- What the user grips to start the engine: gloved fingers on both sides of the rope, 60 mm of width or more.
- Datum: the end face of the stem, and the rope's axis.
- Seat on the engine: a cup 3.7 mm deep, 14.1 mm across at its floor and 14.5 mm at its mouth. Leave 18 mm or more for fingers between its rim and the grip.
- Rope: 4 mm braided nylon, coming up the axis.
- A separate insert holds the knot and closes the top. It is 64.6 mm wide and 14.8 mm thick at the top, tapering downwards by 4.5° a side in thickness, and 18.2 mm tall in the middle. It stands on a floor at 27 mm. Barbs at its two ends need a hold 3.2 mm above that floor.
- Pull: 250 N, passed from the insert to the floor. The handle also snaps back onto its seat.
- Sun, rain, oil. 200,000 a year.

Fingers on both sides of a rope ask for a T. I mould it in polypropylene, which is tough when it snaps back and stands oil and rain. Sun turns plain polypropylene brittle, so the grade must be a UV-stabilised one, coloured with carbon black.

The grip is 69 mm wide and 19.5 mm thick at its arched crown, with rounded edges. Its underside is 24.5 mm above the stem's end, which leaves 20.8 mm for fingers above the seat's rim.

The stem is 13 mm at the end, small enough to drop into the cup, and widens to 14 mm. Its bore grows from 7 to 8.5 mm, then flares into an oval of about 15 by 10.6 mm at the grip's floor, so the rope threads easily and the core draws out.

The grip is hollow from above, with side walls of about 2 mm. This keeps the moulding even and makes room for the insert. A 2.5 mm floor carries the pull. Two catches, 5 mm wide and 0.6 mm deep, hold the insert's barbs. Windows below them let tool steel form their undersides.

CAD program (CadQuery, mm):

```python
"""Handle. The origin is on the rope's axis, 3.8 mm below the stem's end face; z points to the crown."""

from math import radians, tan
import cadquery as cq

DRAFT = 0.6
SEAT_LEDGE = 3.8
GRIP_W, GRIP_T, GRIP_Z0, GRIP_Z1, GRIP_ARCH = 69, 19.5, 28.3, 49, 135
GRIP_DRAFT = 4.5
GRIP_CORNER_R = 3.5
GRIP_EDGE_R = 2.5
STEM_D0, STEM_D1, NECK_Z, INSERT_W, INSERT_T = 13, 14, 23, 65, 15
GRIP_FLOOR_Z = 30.8
STEM_BORE = 7
KNOT_W = 14
CATCH = 0.6
CATCH_Z = 34
CATCH_W = 5


def slope(angle):
    return tan(radians(angle))


CATCH_X = INSERT_W / 2 - (GRIP_Z1 - CATCH_Z) * slope(DRAFT)


def wedge(plane, size, angle, z0, depth):
    """A drafted profile from z0 up past the crown, extruded evenly about the plane."""
    top = GRIP_Z1 + 1
    low = size / 2 - (GRIP_Z1 - z0) * slope(angle)
    high = size / 2 + (top - GRIP_Z1) * slope(angle)
    return (
        cq.Workplane(plane)
        .workplane(offset=-depth / 2)
        .polyline([(-low, z0), (low, z0), (high, top), (-high, top)])
        .close()
        .extrude(depth)
    )


def grip_taper(width, thickness, corner, z0):
    """A block from z0 up past the crown; the sizes hold at the crown's height."""
    block = wedge("XZ", width, DRAFT, z0, 2 * thickness).intersect(
        wedge("YZ", thickness, GRIP_DRAFT, z0, 2 * width)
    )
    if corner:
        block = block.edges("not #Z").fillet(corner)
    return block


def catch_windows():
    """The steel that forms the catches comes up through these."""
    return (
        cq.Workplane("XY", origin=(0, 0, NECK_Z))
        .pushPoints([(CATCH_X - 0.65, 0), (0.65 - CATCH_X, 0)])
        .rect(2.4, CATCH_W + 1.5)
        .extrude(CATCH_Z - NECK_Z, taper=3)
    )


sides, hollow, windows = grip_taper(2 * GRIP_W, GRIP_T, 0, 0), grip_taper(INSERT_W, INSERT_T, 0.8, GRIP_FLOOR_Z), catch_windows()
half = [(STEM_D1 / 2 - 0.5, NECK_Z), (STEM_D1 / 2 + 1.5, GRIP_Z0), (GRIP_W / 2 - 0.5, GRIP_Z0), (GRIP_W / 2, GRIP_Z1)]
outline = [*half, *[(-x, z) for x, z in half[::-1]]]
tee = cq.Sketch().polygon([*outline, outline[0]]).vertices("not >Y").fillet(GRIP_CORNER_R)

# the disc whose top is the handle's arched crown
arch = (
    cq.Workplane("XZ", origin=(0, GRIP_T, GRIP_Z1 - GRIP_ARCH))
    .circle(GRIP_ARCH)
    .extrude(2 * GRIP_T)
)

handle = (
    cq.Workplane("XZ", origin=(0, GRIP_T, 0))
    .placeSketch(tee)
    .extrude(2 * GRIP_T)
    .intersect(arch)
    .intersect(sides)
)
# the sharp edges, but for the crown's
handle = (
    handle.faces("<Y or >Y")
    .edges()
    .filter(lambda e: e.Center().z < GRIP_Z1 - 4)
    .fillet(GRIP_EDGE_R)
)
handle = handle.faces(">Z").edges().fillet(1)

seat = cq.Vector(0, 0, SEAT_LEDGE)
stem = cq.Solid.makeCone(STEM_D0 / 2, STEM_D1 / 2, GRIP_Z0 - SEAT_LEDGE, seat)
bore = cq.Solid.makeCone(STEM_BORE / 2, STEM_BORE / 2 + 1, GRIP_FLOOR_Z - SEAT_LEDGE, seat)
handle = handle.union(cq.Workplane(obj=stem)).cut(cq.Workplane(obj=bore)).cut(hollow)

knot = (
    cq.Workplane("XY", origin=(0, 0, NECK_Z))
    .ellipse(STEM_BORE / 2 + 0.2, STEM_BORE / 2)
    .workplane(offset=GRIP_FLOOR_Z + 0.1 - NECK_Z)
    .ellipse(KNOT_W / 2 + 0.5, STEM_BORE / 2 + 1.8)
    .loft()
)
handle = handle.cut(knot)

# catches with their lead-ins
catches = (
    cq.Workplane("XZ", origin=(0, CATCH_W / 2, 0))
    .polyline([(CATCH_X - CATCH, CATCH_Z), (CATCH_X + 0.3, CATCH_Z), (CATCH_X + 0.3, CATCH_Z + 3.5), (CATCH_X - CATCH, CATCH_Z + 0.6)])
    .close()
    .extrude(CATCH_W)
    .mirror("YZ", union=True)
)
handle = handle.union(catches).cut(windows)

result = handle
```
